A spur gear outside a robot's wrist cheek has to turn the input of the tilt reducer inside it. The shaft between them is yours.

Count from the wrist's middle plane, outward. The reducer's input is a blind bore of 20 mm with a 6 mm keyway; its floor is at 97 mm and its mouth at 139. The gear sits at 167 to 183 mm, with a 20 mm bore and a 6 mm keyway. Both bores are made to P6, about 19.98 mm. In between, the shaft passes through a 28 mm hole up to 141 mm, and from there to 165 mm through a fixed ring with a 32 mm bore. It is put in from outside, through that ring. A cover closes the space at 186 mm.

There is no bearing of your own: the reducer's input carries the shaft. The gear's teeth push with 980 N at 175 mm, and the peak torque is 32 N m at up to 2,200 rpm, both ways. Oil bath; 300 shafts a year.

With no bearing outside, the gear hangs on the reducer's input. The shaft is therefore kept short, 83 mm, and sits 39 mm deep in the 42 mm bore, which leaves 3 mm so that it can't bottom.

A 24 mm collar from 139 to 167 mm fixes both neighbours: one end stops on the reducer's input, the other carries the gear's face. It has 2 mm of air all round in the 28 mm hole and 4 in the ring.

The worst section is at the bore's mouth: 980 N x 36 mm = 35 N m, or 45 MPa in 20 mm. It is rotating bending at a shoulder, so I choose 42CrMo4 over plain carbon steel.

Both seats are ground to 20.012 for a tight fit. Keyseats of 14 x 6 mm, 3.5 deep, are centred at 120 and 174.5 mm. The end at 183 stays 3 mm clear of the cover.

The part in CadQuery (millimetres):

```python
"""A5 input shaft."""

import cadquery as cq

KEYWAY = {20: (6, 12.8)}  # DIN 6885-1, bore: width, top of the hub's groove
LEAD = 0.8  # lead-in chamfers

KEYS = {20: (14, 6, 3.5)}  # shaft: length, height, depth of the seat
SPUR_X = 167
SEAT_D = 20.012

# steps and keys; those of the A5 input shaft count from the wrist's middle plane, outward
STEPS = [(SEAT_D, 100, 139), (24, 139, SPUR_X), (SEAT_D, SPUR_X, 183)]
SEATS = [(20, 120), (20, 174.5)]


def stepped(steps, edge=LEAD):
    """The outline of a shaft from its steps (diameter, from, to), with chamfered ends; a gap between two steps is a cone."""
    points = [(d / 2, z) for d, *ends in steps for z in ends]
    (r0, z0), (r1, z1) = points[0], points[-1]
    return [(r0 - edge, z0), (r0, z0 + edge), *points[1:-1], (r1, z1 - edge), (r1 - edge, z1)]


def spindle(steps, edge=LEAD):
    points = stepped(steps, edge)
    return (
        cq.Workplane("XZ")
        .polyline([(0, points[0][1]), *points, (0, points[-1][1])])
        .close()
        .revolve(360, (0, 0, 0), (0, 1, 0))
    )


def keyed_shaft(steps, keys):
    shaft = spindle(steps)
    for d, at in keys:
        length, _, depth = KEYS[d]
        floor = d / 2 - depth
        seat = (
            cq.Workplane("YZ", origin=(floor, 0, 0))
            .center(0, at)
            .slot2D(length, KEYWAY[d][0], 90)
            .extrude(d - floor)
        )
        shaft = shaft.cut(seat)
    return shaft


result = keyed_shaft(STEPS, SEATS)
```
